The last gear of a toy's walking drive must turn the crankshaft, yet let go when a child holds a leg.

Datum: the clutch's face on the crankshaft's axis, positive toward the spring (mm).

- Clutch, fixed to the shaft: six radial ridges with 45° flanks, 0.5 high, from radius 2.8 to 5.2.
- Shaft: hexagonal, 3.46 across its corners. The gear turns and slides on it.
- Driving pinion: 10 teeth, module 0.5, shifted +0.3, axis 10.6 away, from 0 to 3.5. Ratio 3.2:1.
- A larger wheel beside that pinion, from 3.5 to 6.0, comes to 2.75 from the shaft's axis.
- Spring: 5.1 outside, 4.0 inside, resting on a bush at 11.8. It needs a length of 5.6 to press with 8.6 N.
- Slip torque up to 105 mN m; 64 rpm; greased.
- 100,000 a year.

The ratio asks for 32 teeth. Shifted by −0.3, they suit the pinion at this centre distance. Moulded acetal slides on the steel shaft and forms teeth, clutch and hub in one piece.

At slip the tooth load is 105/8 = 13 N. On a 2.5 mm face that is 13/(2.5 × 0.5 × 0.35) = 30 MPa, about half of what acetal bears.

The clutch side has six V-grooves that match the ridges with 0.03 mm of room. To slip, the gear must lift 0.5 mm. Its face is then still 0.5 mm from the neighbouring wheel, and all of its width stays on the pinion.

The hub ends at 6.2 mm, which gives the spring its 5.6 mm. It has to pass that wheel at 2.75 mm from the axis, so it is only 5.15 mm across at its end. That still covers the spring's wire. The 3.55 mm bore runs on the shaft's corners. It is straight, so that the gear fits alike along its whole length; at only 6.2 mm long, it comes off a polished core pin without draft.

CAD program (CadQuery, mm):

```python
"""Output gear. Turns and slides freely on the shaft's corners; a spring on its hub holds it on the clutch's dogs."""

import math
import cadquery as cq

RIB_DRAFT = 0.6
MODULE, SHIFT = 0.5, 0.3
STAGES = [(9, 30), (9, 30), (10, 30), (10, 32)]  # pinion and wheel, from the motor
GEAR_W = 2.5
GEAR_STEP = 3
FIRST_GEAR_X = 12.9
CLUTCH_DOGS = 6
CLUTCH_D = 11
CLUTCH_LIFT = 0.5
GEAR_X = [FIRST_GEAR_X - k * GEAR_STEP for k in range(4)]  # from the toy's middle: each wheel's face toward the spring's bush, the last one's when lifted
CLUTCH_X, OUTPUT_HUB_X = GEAR_X[3] - GEAR_W - CLUTCH_LIFT, GEAR_X[2] + 0.2


def tan(degrees):
    return math.tan(math.radians(degrees))


def teeth(count, shift, width):
    """Involute teeth of 20 degrees about X, with one tooth pointing up."""
    pitch = MODULE * count / 2
    base, tip, root = pitch * math.cos(math.radians(20)), pitch + MODULE * (1 + shift), pitch - MODULE * (1.25 - shift)

    def involute(r):
        a = math.acos(min(base / r, 1))
        return math.tan(a) - a

    def half(r):
        return (math.pi / 2 + 2 * shift * tan(20)) / count + involute(pitch) - involute(r)

    def spot(r, a):
        return -r * math.sin(a), r * math.cos(a)

    middle = (base + tip) / 2
    profile = cq.Workplane("YZ").moveTo(*spot(root, -half(base)))
    for k in range(count):
        a, b = 2 * math.pi * k / count, 2 * math.pi * (k + 1) / count
        profile = (
            profile.lineTo(*spot(base, a - half(base)))
            .threePointArc(spot(middle, a - half(middle)), spot(tip, a - half(tip)))
            .lineTo(*spot(tip, a + half(tip)))
            .threePointArc(spot(middle, a + half(middle)), spot(base, a + half(base)))
            .lineTo(*spot(root, a + half(base)))
        )
        if k < count - 1:
            profile = profile.lineTo(*spot(root, b - half(base)))
    return profile.close().extrude(width)


def clutch_dogs(grow=0):
    """Ridges of 90 degrees on the plane x = 0."""
    foot, top = CLUTCH_LIFT + 0.35 + grow, CLUTCH_LIFT + grow
    start, end = 2.8 - grow, CLUTCH_D / 2 - 0.3 + grow
    ridge = (
        cq.Workplane("XY", origin=(0, 0, start))
        .polyline([(-0.2, foot), (-0.2, -foot), (top, -0.15), (top, 0.15)])
        .close()
        .extrude(end - start)
    )
    return [ridge.rotate((0, 0, 0), (1, 0, 0), 360 * k / CLUTCH_DOGS) for k in range(CLUTCH_DOGS)]


hub_length = OUTPUT_HUB_X - CLUTCH_X - GEAR_W
hub = (
    cq.Workplane("YZ", origin=(GEAR_W, 0, 0))
    .circle(5.15 / 2 + hub_length * tan(RIB_DRAFT))
    .extrude(hub_length, taper=RIB_DRAFT)
)
bore = cq.Workplane("YZ").circle(3.55 / 2).extrude(20)

gear = teeth(STAGES[3][1], -SHIFT, GEAR_W).union(hub).cut(bore)
for dog in clutch_dogs(0.03):
    gear = gear.cut(dog)

result = gear
```
